- Sits in the hub of a track wheel, between two sealed 6005 ball bearings (25 × 47 × 12).
- The bearings' outer rings rest on both sides of a shoulder in the wheel, 6 wide and 41 in bore.
- Their inner rings, about 32 across, slide on a ground 25 axle. An end screw clamps inner rings and this part together with about 25 kN.
- The bearings must not be squeezed against each other by that clamping.
- The wheel turns; this part stands still with the axle.
- 120 are needed each year.

The clamping force has to go from one inner ring to the next without passing through the balls. That calls for a rigid ring as long as the wheel's shoulder is wide: 6.

The outside is 32, which matches the inner rings. The whole ring face bears, and 4.5 stays free all round inside the turning shoulder. The bore is 25.2, so it slides over the axle without catching.

The section is π / 4 × (32² − 25.2²) = 305 mm², so 25 kN gives 82 MPa. Plain S235 carries that; a plastic ring would creep and the screw would lose its tension.

It is turned and parted off from bar, with both faces parallel. Zinc plating guards it against damp that gets into the hub.

CAD program (FreeCAD, mm):

```python
"""Bearing spacer."""

import FreeCAD as App
import Part
from FreeCAD import Vector

wheel_shoulder = 6
sleeve_d = 32
sleeve_bore = 25.2


def ring(bore, d, length):
    return Part.makeCylinder(d / 2, length).cut(Part.makeCylinder(bore / 2, length))


result = ring(sleeve_bore, sleeve_d, wheel_shoulder)
Part.show(result)
```
